This floor of an espresso machine's head (60,000 a year) is screwed between side panels 280 mm apart, 80 and 255 mm behind the front and 18 mm above its underside. At (x from the centre, y from the front) it carries a brew group (60, 118), 76 mm across, on 6 mm sleeves at radius 41, 8/128/248°; a portafilter cradle (-71, 118), screws at radius 41, 45/135/270°, with a switch whose leads come up at (-47, 164); a 20 mm wand ball (121, 112), screws 23 mm before and behind; a 52 mm motor (-79, 210), ears 13 mm up at radius 36, 35/155/275°; and, 11 mm up, valves at (-26, 151) and (-6, 181) and a heater at x 30 and 102, y 181 and 240. A 38 mm wide chute passes 53 to 111 mm from the motor's centre towards the cradle's, a splash panel ends 4 mm below at y 173, and the group, at 100 °C, passes on 10 N m. In front, the control panel's key board reaches down to 16 mm above the underside, at y 55.

The group's 100 °C rules out ABS, so I mould the deck in flame-retardant PA6-GF30. The floor is 3 mm thick, with a rim up to 24 mm high and low ribs. Two slides form the ends and their screw holes.

Locking torque enters through the group's sleeves. Each lies in a notch 6.2 mm wide and takes 10 N m / (3 × 41 mm) = 81 N. On 6 × 3 mm of nylon that is 4.5 MPa.

The motor passes a 54 mm hole, with a kerb 6 mm above the floor to keep spilt water off it. Bosses raise its ears to 13 mm, and the wand's socket, valves and heater to 11 mm. The chute has a slot of 40 × 60 mm.

Under the floor, an apron 11 mm deep hangs in front of the splash panel. It overlaps the panel's upper edge by 7 mm, so drips stay in front.

CAD program (FreeCAD, mm):

```python
"""Deck."""

import FreeCAD as App
import Part
from FreeCAD import Vector
from math import atan2, cos, degrees, radians, sin, tan

THICK = 3
DRAFT = 0.6
LEAN = tan(radians(DRAFT))
BOSS, PILOT, CLEAR = 7.5, 2.8, 3.9  # for 3.5 tapping screws


def pair(x, y):
    return [(-x, y), (x, y)]


def around(r, angles):
    return [(r * cos(radians(a)), r * sin(radians(a))) for a in angles]


def on(place, spots):
    return [(place[0] + x, place[1] + y) for x, y in spots]


INNER = 140
DECK_Z = 238
DECK_Y = (63, 268)
SPLASH_Y = 180
DECK_SCREWS = [(80, 256), (255, 256)]  # a driver passes before the chute and behind the motor
STAND_OFF = 11  # height of the deck's bosses
SPLASH_LINE = [(159, 67), (SPLASH_Y, 89), (SPLASH_Y, 208), (173, 234)]  # y, z of its front face
HEAD_Y, GROUP_X, CRADLE_X = 118, 60, -71
GROUP, CRADLE = (GROUP_X, HEAD_Y), (CRADLE_X, HEAD_Y)
LUGS = (90, 210, 330)
SPACER = 6
CRADLE_SCREWS = around(41, (45, 135, 270))
WAND = (121, 112)
SWIVEL_SCREWS = [(0, -23), (0, 23)]
BALL_R = 10
HOPPER_X, HOPPER_Y, GRINDER_Z = -79, 210, 289
GRINDER = (HOPPER_X, HOPPER_Y)
GRINDER_TURN = degrees(atan2(CRADLE_X - HOPPER_X, HOPPER_Y - HEAD_Y))
THROW = HOPPER_Y - HEAD_Y  # from the motor's centre to the cradle's, front to back
MOTOR_EAR_Z = -38
MOTOR_EARS = around(36, [a + GRINDER_TURN for a in (30, 150, 270)])
BLOCK = (66, 218)
BLOCK_SCREWS = pair(53, -37) + pair(53, 22)
RAILS, RAIL_SCREWS = [(BLOCK[0], BLOCK[1] + y) for _, y in BLOCK_SCREWS[::2]], pair(36, 0)
MANIFOLD = (-16, 166)
MANIFOLD_SCREWS = [(-10, -15), (10, 15)]

X_AXIS, Z_AXIS = Vector(1, 0, 0), Vector(0, 0, 1)


def post(spots, d, z0, z1):
    """Round bosses or cores, d across at z0 and drafted toward z1."""
    h = abs(z1 - z0)
    return [Part.makeCone(d / 2, d / 2 - h * LEAN, h, Vector(x, y, z0), Vector(0, 0, z1 - z0)) for x, y in spots]


def bore(spots, d, z0, z1):
    return [Part.makeCylinder(d / 2, z1 - z0, Vector(x, y, z0)) for x, y in spots]


def pilot(spots, mouth, end):
    """Cored holes for the tapping screws."""
    return post(spots, PILOT, mouth, end)


def block(spots, w, l, z0, z1):
    """Ribs, pads or pockets, w by l at z0 and drafted toward z1."""
    h = abs(z1 - z0)
    t = h * LEAN
    # a wedge narrows along y, so it is stood up or hung down
    wedge = Part.makeWedge(
        -w / 2, 0, -l / 2, -l / 2 + t, -w / 2 + t,
        w / 2, h, l / 2, l / 2 - t, w / 2 - t,
    ).rotated(Vector(), X_AXIS, 90 if z1 > z0 else -90)
    return [wedge.translated(Vector(x, y, z0)) for x, y in spots]


def window(w, l, r):
    """Cutter for a w by l opening through the plate, with corners of radius r."""
    box = Part.makeBox(w, l, THICK, Vector(-w / 2, -l / 2, 0))
    return box.makeFillet(r, [e for e in box.Edges if e.BoundBox.ZLength > THICK / 2])


length, middle, motor = DECK_Y[1] - DECK_Y[0], [(0, sum(DECK_Y) / 2)], GRINDER_Z + MOTOR_EAR_Z - DECK_Z

deck = block(middle, 2 * INNER + 4, length, 0, 24)[0]
deck = deck.cut(block(middle, 2 * (INNER - THICK + LEAN * (24 - DECK_SCREWS[0][1] + DECK_Z)), length - 5.5, 24, THICK))
deck = deck.cut(block([(0, DECK_Y[0])], 2 * INNER + 8, 18, 24, 9))  # the rim is low behind the key board
deck = deck.fuse(block([(0, SPLASH_LINE[-1][0] - 2)], 2 * INNER + 4, 2.5, 0, -11)) if False else deck.fuse(
    block([(0, SPLASH_LINE[-1][1] - 2)], 2 * INNER + 4, 2.5, 0, -11)
) if False else deck.fuse(block([(0, SPLASH_LINE[-1][0] - 2)], 2 * INNER + 4, 2.5, 0, -11))  # apron over the splash panel's edge
deck = deck.fuse(block([(-36, middle[0][1]), (6, middle[0][1])], 2.2, length - 3, THICK, 8))  # ribs
deck = deck.fuse(block([(72, 172)], 132, 2.2, THICK, 8))
deck = deck.fuse(post([GRINDER], 58.4, THICK, 9))  # kerb that keeps water off the motor

stands = on(WAND, SWIVEL_SCREWS) + on(MANIFOLD, MANIFOLD_SCREWS) + [p for rail in RAILS for p in on(rail, RAIL_SCREWS)]
for spots, top in ((on(GRINDER, MOTOR_EARS), motor), (stands, STAND_OFF)):
    deck = deck.fuse(post(spots, BOSS + 0.5, THICK, top)).cut(pilot(spots, top, 0))

deck = deck.cut(post([GRINDER], 54, 9, 0))
for spots, d in (([GROUP], 77), ([WAND], 2 * BALL_R + 3), (on(CRADLE, CRADLE_SCREWS), CLEAR), (on(CRADLE, [(24, 46)]), 6)):
    deck = deck.cut(bore(spots, d, 0, THICK))

# notches for the spacers between the group's flange and collar
notch = window(10, SPACER + 0.2, 3).translated(Vector(41 - 1.9, 0, 0))
notches = [notch.rotated(Vector(), Z_AXIS, a + 38).translated(Vector(GROUP_X, HEAD_Y, 0)) for a in LUGS]

# for the chute
chute = (
    window(40, 60, 10)
    .translated(Vector(0, 10 - THROW, 0))
    .rotated(Vector(), Z_AXIS, GRINDER_TURN)
    .translated(Vector(HOPPER_X, HOPPER_Y, 0))
)

# clearance for the screws into both sides
side_holes = [
    Part.makeCylinder(CLEAR / 2, 2 * (INNER + 5), Vector(-INNER - 5, y, z - DECK_Z), X_AXIS) for y, z in DECK_SCREWS
]

# trimmed flat to the sides' bosses
result = (
    deck.cut(notches)
    .cut(chute)
    .common(Part.makeBox(2 * INNER, 1000, 1000, Vector(-INNER, -500, -500)))
    .cut(side_holes)
    .removeSplitter()
)
Part.show(result)
```
